One shaft carries the screw and the gear of a door-lock actuator and runs in two plastic bearings of 3.2 mm bore. Taking its front end as zero, a moulded screw sleeve of 3 mm bore covers 2.3 to 32.7 mm, the long bearing spans 32.8 to 42.8 mm, a gear with a 2.95 mm bore is pressed on from the rear and must stop at 43.9 mm, and the rear bearing starts at 53.1 mm with the housing wall at 55.5 mm. When the drive pulls, up to 240 N presses the shaft forward against the long bearing's rear face; the gear's teeth add 37 N across it, midway along its 8 mm face at 47.5 mm. Yearly need: 200,000, for damp air.

The pull needs a shoulder just behind the long bearing, and the gear needs a stop at 43.9 mm. One collar does both: 5 mm across and 1 mm thick, from 42.9 to 43.9 mm. On a 3.2 mm bore it bears on 11.6 mm², so 240 N gives 21 MPa on the plastic.

At this volume the shaft is cold headed from C10C wire; one blow upsets the collar and points both ends. The wire stays 3 mm everywhere else. Knurls are rolled under the screw and the gear to hold them, and nickel plating keeps off rust.

The length of 55 mm reaches 1.9 mm into the rear bearing and stops 0.5 mm short of the wall, so the end never takes thrust. Tooth load between the bearings bends the shaft by at most 37 × 4.7 × 7.5 / 12.2 = 107 N mm; 107 / 2.65 = 40 MPa, which is low for this steel.

CAD program (CadQuery, mm):

```python
"""Axle."""

import cadquery as cq

WALL = 1.8
SLIP = 0.1
FLOAT = 0.3
BACK = 60.5
POCKET_L = 6.4
POCKET_Y = 41
BLOCK_Y = (POCKET_Y - POCKET_L / 2 - WALL, POCKET_Y + POCKET_L / 2 + WALL)
GEAR_Y = 50.7
WHEEL_W = 8
AXLE_D = 3
AXLE_L = 55
AXLE_GAP = 0.5
THRUST_D = 5
THRUST_L = 1
AXLE_Y = BACK - WALL - AXLE_GAP - AXLE_L
JOURNAL_Y = (BLOCK_Y[0] - SLIP, BLOCK_Y[1] + SLIP)
HUB_Y = (JOURNAL_Y[1] + THRUST_L, GEAR_Y + WHEEL_W / 2)


def axle_profile():
    """(radius, z): pointed ends, and a thrust collar behind the long bearing. z runs to the rear; the front end lies at z = 3.2, not at zero."""
    r, collar, end = AXLE_D / 2, THRUST_D / 2, AXLE_Y + AXLE_L
    return [(0, AXLE_Y), (r - FLOAT, AXLE_Y), (r, AXLE_Y + FLOAT), (r, JOURNAL_Y[1]), (collar, JOURNAL_Y[1]), (collar, HUB_Y[0]), (r, HUB_Y[0]),
            (r, end - FLOAT), (r - FLOAT, end), (0, end)]


# A cross knurl lies under the screw and a straight one under the wheel; drawn plain
axle = (
    cq.Workplane("XZ")
    .polyline(axle_profile())
    .close()
    .revolve(360, (0, 0, 0), (0, 1, 0))
)

result = axle
```
